Design the idle-end shaft of a slat-chain conveyor in a damp bottling hall. There are two conveyors in a machine, so 80 shafts a year.

Positions are along the shaft from its middle:
- The chain sprocket is centred at 0. Its bore is 25 mm with an 8 mm keyway for an 8 × 7 × 50 key, and its hub reaches to +45 with a grub screw at +35.
- Flanged ball bearing units with 25 mm bore sit on the bed's outer faces at ±150. Their inner rings end at ±186, with grub screws at ±181.
- The shaft must go in endwise with its key fitted, through a 40 mm hole in the bed's side and the sprocket. The bearings are then slid on from outside.
- Worst load: the drive can pull the chain with 2.45 kN. If the chain jams on its way back, just before this end, both strands at the sprocket carry that pull and draw it sideways with 4.9 kN. In normal running the load is far lower, and the shaft passes on no drive torque.

Sprocket and bearings share a 25 mm bore, so the shaft is one plain diameter. Bright stainless bar to h9 fits both as delivered and resists the damp. Only the ends are faced and chamfered 1 mm, which helps it enter the bearings.

The length is 380 mm. Each end stands 4 mm beyond its bearing ring, so the grub screws press on full section.

One key seat, 50 mm long and 4 mm deep, lies in the middle under the sprocket. It ends at 25 mm, so the sprocket's grub screw at 35 mm meets round shaft.

That seat is also the weakest place. With about 338 mm between bearing centres, the jam gives 4,900 × 338 / 4 = 414 N m. The section with the seat has about 1,250 mm³, so the stress is 331 MPa. That is far above the proof strength of 304, about 200 MPa, so in 304 a jam would bend the shaft. The bar is therefore duplex stainless 1.4462, also 25 mm bright bar to h9, with a proof strength of at least 450 MPa, 1.36 times the stress. That is acceptable for a rare jam but not as a running load.

The model, in FreeCAD:

```python
"""Tail shaft."""

import FreeCAD as App
import Part
from FreeCAD import Vector

SHAFT_D = 25  # bright bar h9, duplex stainless 1.4462: a jam would bend 304
SHAFT_END = 190
SLAT_KEY = (8, 7, 50, 4)
X, Z = Vector(1, 0, 0), Vector(0, 0, 1)


def keyseat(key, d, z):
    """Seat for a parallel key on the +x side of a shaft along z."""
    width, _, length, depth = key
    x = d / 2 - depth
    r = width / 2
    h = length / 2 - r
    seat = Part.Wire([
        Part.LineSegment(Vector(x, -r, z - h), Vector(x, -r, z + h)).toShape(),
        Part.Arc(Vector(x, -r, z + h), Vector(x, 0, z + h + r), Vector(x, r, z + h)).toShape(),
        Part.LineSegment(Vector(x, r, z + h), Vector(x, r, z - h)).toShape(),
        Part.Arc(Vector(x, r, z - h), Vector(x, 0, z - h - r), Vector(x, -r, z - h)).toShape(),
    ])
    return Part.Face(seat).extrude(X * (depth + 1))


shaft = Part.makeCylinder(SHAFT_D / 2, 2 * SHAFT_END, Z * -SHAFT_END)
shaft = shaft.makeChamfer(1, [e for e in shaft.Edges if isinstance(e.Curve, Part.Circle)])

result = shaft.cut(keyseat(SLAT_KEY, SHAFT_D, 0))
Part.show(result)
```
